A micro servo hangs by this cover, which closes the gear space above a 22.5 × 11.5 mm case at height 15.7 mm (heights from the servo's base, x from its middle) and carries the output's upper bearing. On the centreline at x = -5.5 turn wheels of up to 9.84 mm, under an 8 × 2 mm ball bearing whose lower face is at 23.25 and whose 4.8 mm shaft goes on upward; a 1 mm pin at x = 0.32 ends at 23.8 and carries wheels of up to 9.44 mm to 18.9 and a 3.2 mm pinion to 21.75; a lug on the output, 1.4 wide, reaching 4.9 mm, from 21.65 to 23.15, must stop 98° either side of pointing away from the pin. Grommets with 4 mm necks enter from the ends at 28 mm centres over a tray at 18.2, four 1 mm screws rise to 19.0 at (±9.8, ±4.3), and stalls put 110 N on the bearing, 70 N on the pin and 84 N on a stop. A rim on the case, 0.7 mm high, locates the cover: it enters with 0.05 mm of play beside the walls and screw posts. A label of 5.4 × 9.2 × 0.1 mm lies flush in the flat top at x = 7.5.

Bearing and pin must keep their distance under load, so one stiff moulding in PA6-GF30 holds both. The bearing's seat is bored to 8.01 mm after moulding, a slip fit, and the pin's 1.01 mm hole is reamed from it. A shoulder at 25.3 holds the outer ring down and clears the inner one.

An 11.4 mm tower stands over the output, and the bore inside leaves walls of about 0.7 mm beside wheels and lug. The two stops stand outside 4.02 mm radius, so the bearing passes between them on its way in, and they still catch nearly 0.9 mm of the lug.

The ears are 1.5 mm thick, stiffened at their roots by ribs 1 mm high and 2.3 mm long on both sides. Their seats are 4 mm wide with 2.7 mm mouths, which let a rubber neck in and keep it. The mould parts at the ears' underside, with 0.5° of draft both ways. The screws form their threads in 0.8 mm holes, which they enter by 3.3 mm.

The part in CadQuery (millimetres):

```python
"""Top cover. stock: what the moulding leaves for the boring head and the reamer, a side."""

import math
import cadquery as cq

LENGTH, WIDTH, CORNER_R = 22.5, 11.5, 1.0
EDGE_R = 0.3
WALL, DRAFT, ROOT_R, LEAD_IN = 0.8, 0.5, 0.2, 0.3
Z_DECK = 15.7
Z_FLAT = 21.5
Z_SHOULDER = 24.6
Z_CAP = 26.1
X_OUT = -5.5
TOWER_D, CAP_D, SHAFT_HOLE = 11.4, 9.6, 5.2
LOBE_W, BOSS_W, Z_BOSS = 5.8, 2.4, 25.8
Z_EAR, EAR_T, EAR_SPAN = 18.2, 1.5, 32.0
SEAT_D, SEAT_PITCH, SEAT_MOUTH = 4.0, 28.0, 2.7  # open seats for servo grommets
EAR_RIB_L, EAR_RIB_W, EAR_RIB_H = 2.3, 1.5, 1.0
LABEL_X, LABEL_L, LABEL_W, LABEL_T, LABEL_R, LABEL_PLAY = 7.5, 5.4, 9.2, 0.1, 0.7, 0.1
PLAY = 0.1
PILOT_PLAY = 0.02
ROOM_L, ROOM_W = LENGTH - 2 * WALL, WIDTH - 2 * WALL
TOWER_BORE, ROOF = 10.0, 0.9
SCREW_X = 9.8
SCREW_Y = 4.3
SCREW_HOLE = 1.2
PILOT_D = 0.8
PILOT_DEPTH = 4.0
POST_R = 1.45
SCREWS = [(sx * SCREW_X, sy * SCREW_Y) for sx in (-1, 1) for sy in (-1, 1)]
CENTRE_PLAY = 0.02
END_PLAY, WHEEL_GAP, HUB_H = 0.05, 0.35, 0.1  # each stack floats by three end plays, which leaves 0.15 between wheels at the least
THIRD_PINION, OUTPUT_WHEEL = (0.25, 10, 0.4), (0.25, 36, -0.2)  # module, teeth, shift
FIRST_FACE, SECOND_FACE, THIRD_FACE, OUTPUT_FACE = 0.6, 0.7, 1.0, 2.4
BREAK = 0.1


def centres(pinion, wheel):
    module, pinion_teeth, pinion_shift = pinion
    _, wheel_teeth, wheel_shift = wheel
    return module * ((pinion_teeth + wheel_teeth) / 2 + pinion_shift + wheel_shift) + CENTRE_PLAY


X_PIN = X_OUT + centres(THIRD_PINION, OUTPUT_WHEEL)
Z_FIRST = Z_DECK + 0.2
Z_SECOND = Z_FIRST + FIRST_FACE + WHEEL_GAP
Z_THIRD = Z_SECOND + SECOND_FACE + WHEEL_GAP
Z_OUTPUT = Z_THIRD + THIRD_FACE + WHEEL_GAP
Z_PIN_BOSS = Z_OUTPUT + OUTPUT_FACE + HUB_H + END_PLAY
PIN_D, PIN_L, Z_PIN, PIN_BOSS_D = 1.0, 10.0, 13.8, 2.6  # hardened dowel ISO 8734 1 x 10, shut in between deck and cover
PIN_HOLE, Z_PIN_ROOF = PIN_D + PILOT_PLAY / 2, Z_PIN + PIN_L + LEAD_IN
BEARING_W = 2.0
Z_BEARING = 23.25
OUTER_RING_BORE = 7.2
RING_RELIEF = 0.1
BEARING_SEAT = 8.01
Z_BEARING_STOP = Z_BEARING + BEARING_W + END_PLAY
TRAVEL, OVERTRAVEL = 90, 8  # each way: the controller's limit, and from there to the stops
STOP_W = 1.4
STOP_BACK = 35


def level(z, x=0.0):
    return cq.Workplane("XY", origin=(x, 0, z))


def underside(z, x=0.0):
    """A workplane that looks down, to drill upwards from."""
    return cq.Workplane(cq.Plane((x, 0, z), (1, 0, 0), (0, 0, -1)))


def polar(r, angle):
    return r * math.cos(angle), r * math.sin(angle)


def rounded(length, width, radius):
    return cq.Sketch().rect(length, width).vertices().fillet(radius)


def room_plan():
    """The inside of the case, less the screw posts."""
    return (
        cq.Sketch()
        .rect(ROOM_L, ROOM_W)
        .push(SCREWS)
        .circle(POST_R, mode="s")
        .reset()
        .clean()
        .vertices("<X or >X or <Y or >Y")
        .fillet(2 * ROOT_R)
    )


def lobe(width, z_foot, z_top):
    """From the output axis to a round end about the gear pin, drafted."""
    return (
        level(z_foot, (X_OUT + X_PIN) / 2)
        .slot2D(X_PIN - X_OUT + width, width)
        .extrude(z_top - z_foot, taper=DRAFT)
    )


def spread(height):
    """What the draft adds to a diameter over this height."""
    return 2 * height * math.tan(math.radians(DRAFT))


stock = 0.0

z_ceiling, z_tower_ceiling, r_seat = Z_FLAT - ROOF, Z_BEARING + PLAY, BEARING_SEAT / 2
output_section = cq.Plane.named("XZ", (X_OUT, 0, 0))

# Gear housing, drafted both ways from the parting under the ears
housing = rounded(LENGTH, WIDTH, CORNER_R)
cover = (
    level(Z_EAR)
    .placeSketch(housing)
    .extrude(Z_FLAT - Z_EAR, taper=DRAFT)
    .union(underside(Z_EAR).placeSketch(housing).extrude(Z_EAR - Z_DECK, taper=DRAFT))
    .edges(">Z")
    .fillet(EDGE_R)
)

# Lobe over the third pinion, with the gear pin's boss on it
cover = cover.union(lobe(LOBE_W, Z_FLAT, Z_SHOULDER))
flat = cover.faces("|Z").faces(">Z[-2]").val()
cover = (
    cover.newObject(flat.innerWires()[0].Edges())
    .fillet(EDGE_R)
    .edges(">Z")
    .fillet(EDGE_R)
    .union(lobe(BOSS_W, Z_SHOULDER, Z_BOSS))
    .edges(">Z")
    .fillet(EDGE_R)
)

# Tower and bearing cap
tower = cq.Workplane("XY")
for diameter, foot, top in ((TOWER_D, z_ceiling, Z_SHOULDER), (CAP_D, Z_SHOULDER, Z_CAP)):
    cone = cq.Solid.makeCone(diameter / 2, (diameter - spread(top - foot)) / 2, top - foot)
    tower = tower.union(cone.moved(cq.Location((X_OUT, 0, foot), (0, 0, 1), 180))).edges(">Z").fillet(EDGE_R)
cover = cover.union(tower)

# Blend at the tower's foot, which runs out at the housing's rounded edge
r_blend, z_blend = TOWER_D / 2 + EDGE_R - spread(ROOF), Z_FLAT + EDGE_R
blend = (
    cq.Workplane(output_section)
    .moveTo(r_blend - 2 * EDGE_R, z_blend - 2 * EDGE_R)
    .lineTo(r_blend, z_blend - 2 * EDGE_R)
    .lineTo(r_blend, z_blend - EDGE_R)
    .threePointArc(
        (r_blend - EDGE_R * math.sqrt(0.5), z_blend - EDGE_R * math.sqrt(0.5)),
        (r_blend - EDGE_R, z_blend),
    )
    .lineTo(r_blend - 2 * EDGE_R, z_blend)
    .close()
    .revolve(360, (0, 0, 0), (0, 1, 0))
)
margin = EDGE_R + spread(Z_FLAT - Z_EAR)
cover = cover.union(
    blend.intersect(level(z_ceiling).rect(LENGTH - 2 * margin, WIDTH - 2 * margin).extrude(2 * ROOF))
)

# Ears with their open seats, and ribs flush with the sides
ears = (
    level(Z_EAR)
    .placeSketch(rounded(EAR_SPAN, WIDTH, CORNER_R))
    .extrude(EAR_T, taper=DRAFT)
    .edges(">Z")
    .fillet(EDGE_R / 2)
    .rarray(1, WIDTH - EAR_RIB_W, 1, 2)
    .slot2D(LENGTH + 2 * EAR_RIB_L, EAR_RIB_W)
    .extrude(EAR_T + EAR_RIB_H, taper=DRAFT)
    .edges(">Z")
    .fillet(EDGE_R)
    .rarray(SEAT_PITCH, 1, 2, 1)
    .circle(SEAT_D / 2)
    .cutBlind(EAR_T)
    .rarray(EAR_SPAN, 1, 2, 1)
    .rect(SEAT_D / 2, SEAT_MOUTH)
    .cutBlind(EAR_T)
)
cover = cover.union(ears)

# Recess for the label
cover = cover.cut(
    level(Z_FLAT, LABEL_X)
    .placeSketch(rounded(LABEL_L + 2 * LABEL_PLAY, LABEL_W + 2 * LABEL_PLAY, LABEL_R + LABEL_PLAY))
    .extrude(-LABEL_T)
)

# Room for the gears
room = level(Z_DECK).placeSketch(room_plan()).extrude(z_ceiling - Z_DECK, taper=DRAFT)
cover = (
    cover.cut(room.edges(">Z").fillet(ROOT_R))
    .cut(lobe(LOBE_W - 2 * WALL, z_ceiling, z_tower_ceiling).edges(">Z").fillet(ROOT_R))
    .cut(
        cq.Workplane(
            obj=cq.Solid.makeCone(
                (TOWER_BORE + spread(z_tower_ceiling - Z_DECK)) / 2,
                TOWER_BORE / 2,
                z_tower_ceiling - Z_DECK,
                cq.Vector(X_OUT, 0, Z_DECK),
            )
        )
    )
)

# Fine-bored slip seat for the MR85 bearing, with a lead-in and a shoulder that clears the inner ring
cover = cover.cut(
    cq.Workplane(output_section)
    .polyline(
        [
            (0, z_tower_ceiling),
            (r_seat + ROOT_R, z_tower_ceiling),
            (r_seat - stock, z_tower_ceiling + ROOT_R + stock),
            (r_seat - stock, Z_BEARING_STOP),
            (OUTER_RING_BORE / 2, Z_BEARING_STOP),
            (OUTER_RING_BORE / 2, Z_BEARING_STOP + RING_RELIEF),
            (SHAFT_HOLE / 2, Z_BEARING_STOP + RING_RELIEF),
            (SHAFT_HOLE / 2, Z_CAP),
            (0, Z_CAP),
        ]
    )
    .close()
    .revolve(360, (0, 0, 0), (0, 1, 0))
)

# Two stops beyond the ends of the travel, which let the bearing pass
stop_h = z_tower_ceiling + ROOT_R - Z_PIN_BOSS
stops = cq.Workplane("XY")
for side in (-1, 1):
    corners = [
        (r_seat / 2, side * STOP_W / 2),
        (TOWER_BORE, side * STOP_W / 2),
        *(polar(r, side * math.radians(STOP_BACK)) for r in (TOWER_BORE, r_seat / 2)),
    ]
    stops = stops.union(
        level(Z_PIN_BOSS, X_OUT)
        .transformed(rotate=(0, 0, 180 + side * (TRAVEL + OVERTRAVEL)))
        .polyline(corners)
        .close()
        .extrude(stop_h)
    )
stops = (
    stops.intersect(level(Z_PIN_BOSS, X_OUT).circle(TOWER_BORE / 2 + ROOT_R).extrude(stop_h))
    .copyWorkplane(underside(Z_PIN_BOSS, X_OUT))
    .pushPoints([(0, 0)])
    .cskHole(2 * (r_seat + PILOT_PLAY), 2 * (r_seat + ROOT_R), 90)
)
cover = cover.union(stops)

# The gear pin's boss
cover = cover.union(level(Z_PIN_BOSS, X_PIN).circle(PIN_BOSS_D / 2).extrude(z_tower_ceiling - Z_PIN_BOSS))

# Holes for the gear pin and the screws, with lead-ins
cover = (
    cover.copyWorkplane(underside(Z_PIN_BOSS))
    .pushPoints([(X_PIN, 0)])
    .cskHole(PIN_HOLE - 2 * stock, PIN_D + 2 * BREAK, 60, Z_PIN_ROOF - Z_PIN_BOSS)
    .copyWorkplane(underside(Z_DECK))
    .pushPoints(SCREWS)
    .cskHole(PILOT_D, SCREW_HOLE, 60, PILOT_DEPTH)
)

result = cover
```
